- Lower half of the housing round a 5.8 GHz antenna on a racing quadcopter. It holds the housing on its mast and keeps grass and rain off the wire loops.
- Datum: the mast's axis, z in mm up from the antenna connector's seat.
- Mast: rigid coaxial cable, 3.6 in diameter, free from z 23 up.
- Loops: within a radius of 12, reaching down to z 47.8. They are soldered on after this part is in place.
- Upper half: a cap with a rim 30 in outside and 27.8 in inside diameter, meeting this part at z 49. The joint is permanent.
- Must let radio waves through, stand sun, and survive knocks when the craft tumbles.
- 5,000 a year.

Sun and radio waves narrow the choice to an unfilled, weather-proof plastic. ASA is one, and a cap of the same plastic can be welded to it, which makes a closed seam without screws near the loops.

The part is a dish on a neck. The dish matches the cap's 30 mm rim, and its 1.1 mm floor has its top at z 47.4, 0.4 mm below the loops. A lip 1 mm high stands inside the cap's rim with about 0.05 mm of play and centres it for welding.

The neck runs from z 38.3 up to the dish, 8 mm along the cable, so that a knock on the rim is carried by a long glued joint. Its bore is 3.8 mm at the bottom and about 4 at the top: draft for the core pin, and 0.1 to 0.2 mm a side for adhesive. The mould parts at the seam, and needs no slides.

The model, in build123d:

```python
"""Radome base."""

import math
from build123d import *

COAX_D = 3.6
NECK_Z = 38.3
DISH_Z = 46.3
SEAM_Z = 49
RADOME_D = 30
RADOME_WALL = 1.1
NECK_D = 6
LIP_H = 1


def outline(corners, plane=Plane.XY):
    """A face with straight sides and round corners (x, y, radius)."""
    bends = []
    for before, (x, y, r), after in zip(corners[-1:] + corners[:-1], corners, corners[1:] + corners[:1]):
        here = Vector(x, y)
        a, b = (Vector(before[:2]) - here).normalized(), (Vector(after[:2]) - here).normalized()
        half = math.acos(a.dot(b)) / 2
        bends.append((here + a * (r / math.tan(half)), here + (a + b).normalized() * (r / math.sin(half) - r), here + b * (r / math.tan(half)), r))
    edges = []
    for (start, middle, end, r), following in zip(bends, bends[1:] + bends[:1]):
        edges += [Edge.make_three_point_arc(start, middle, end)] if r else []
        edges.append(Edge.make_line(end, following[0]))
    face = Face(Wire(edges))
    return plane * (face if face.normal_at().Z > 0 else -face)


RADOME_R = RADOME_D / 2
DISH_OUTSIDE = [(NECK_D / 2 - 0.1, NECK_Z, 0), (NECK_D / 2 + 0.1, DISH_Z, 3), (RADOME_R - 0.1, DISH_Z, 2.4), (RADOME_R, SEAM_Z, 0)]
DISH_INSIDE = [(RADOME_R - RADOME_WALL - 0.05, SEAM_Z, 0), (RADOME_R - RADOME_WALL - 0.15, SEAM_Z + LIP_H, 0), (RADOME_R - RADOME_WALL - 0.9, SEAM_Z + LIP_H, 0),
               (RADOME_R - RADOME_WALL - 0.95, DISH_Z + RADOME_WALL, 1), (COAX_D / 2 + 0.2, DISH_Z + RADOME_WALL, 0.8), (COAX_D / 2 + 0.1, NECK_Z, 0)]
profile = DISH_OUTSIDE + DISH_INSIDE

with BuildPart() as part:
    revolve(outline([(*p, 0)[:3] for p in profile], Plane.XZ), Axis.Z)

result = part.part
```
